A navigation lidar on a robot's mast head must be set level to within a fraction of a degree. This plate sits between the two.

- Datum: the lidar's centre. The lidar is 106 × 106 mm, weighs 0.8 kg and has four M5 threads in its underside, on an 80 mm square.
- The head below has three M6 threads: one 69 mm in front, two 45 mm behind and 72 mm to each side. Round each screw sits a spring, 11 mm across, pressing with 107 N.
- The nominal gap to the head is 12 mm, and each screw moves the plate 2 mm up or down.
- A cable rises 25 mm behind the datum through a 30 mm hole.
- A guard's inner faces stand 92 mm to each side and 67 mm behind.
- 300 a year, indoors.

Three points define a plane, so the plate follows the three screws and is never strained by a fourth. A 2 mm change at the front screw acts over 114 mm, which is 1°.

Each spring presses round its own screw, so the forces close on the spot and the plate carries little more than the lidar's 8 N. Aluminium sheet of 6 mm is stiff enough. It is laser-cut, drilled and anodised.

The outline follows the screws: 116 mm wide in front, 168 mm at the back, 140 mm long, with 8 mm corners. It clears the guard by 8 mm at the sides and back, so it can tilt.

Four 5.5 mm holes take the lidar's screws from below. Their heads are 5 mm high and still have 5 mm of air at the lowest setting. The levelling screws have 6.6 mm holes, so they don't bind when the plate leans. A 30 mm hole passes the cable.

CAD program (CadQuery, mm):

```python
"""Levelling plate.

The origin lies 135 mm in front of the lidar's centre, on the plate's underside; y runs to the back, z up.
"""

import cadquery as cq

SIDES = (-1, 1)
CLEAR = {3: 3.4, 4: 4.5, 5: 5.5, 6: 6.6, 8: 9, 10: 11, 12: 13.5}
POST_Y = 160
LIDAR_Y = 135
LIDAR_SCREW_SPAN = 80
LEVEL_T = 6
HEAD_CABLE_D = 30
LEVEL_SCREWS = [(-72, 180), (72, 180), (0, 66)]


def mirrored(half):
    """A closed outline from its right half."""
    return half + [(-x, y) for x, y in reversed(half) if x]


def corners(width, height, centre=(0, 0)):
    return [(centre[0] + sx * width / 2, centre[1] + sy * height / 2) for sx in SIDES for sy in SIDES]


plate = (
    cq.Workplane("XY")
    .polyline(mirrored([(58, 54), (84, 160), (84, 194)]))
    .close()
    .extrude(LEVEL_T)
    .edges("|Z")
    .fillet(8)
    .faces(">Z")
    .workplane(origin=(0, 0, 0))
    .pushPoints([(0, POST_Y)])
    .hole(HEAD_CABLE_D)
    .pushPoints(LEVEL_SCREWS)
    .hole(CLEAR[6])
    .pushPoints(corners(LIDAR_SCREW_SPAN, LIDAR_SCREW_SPAN, (0, LIDAR_Y)))
    .hole(CLEAR[5])
)

result = plate
```
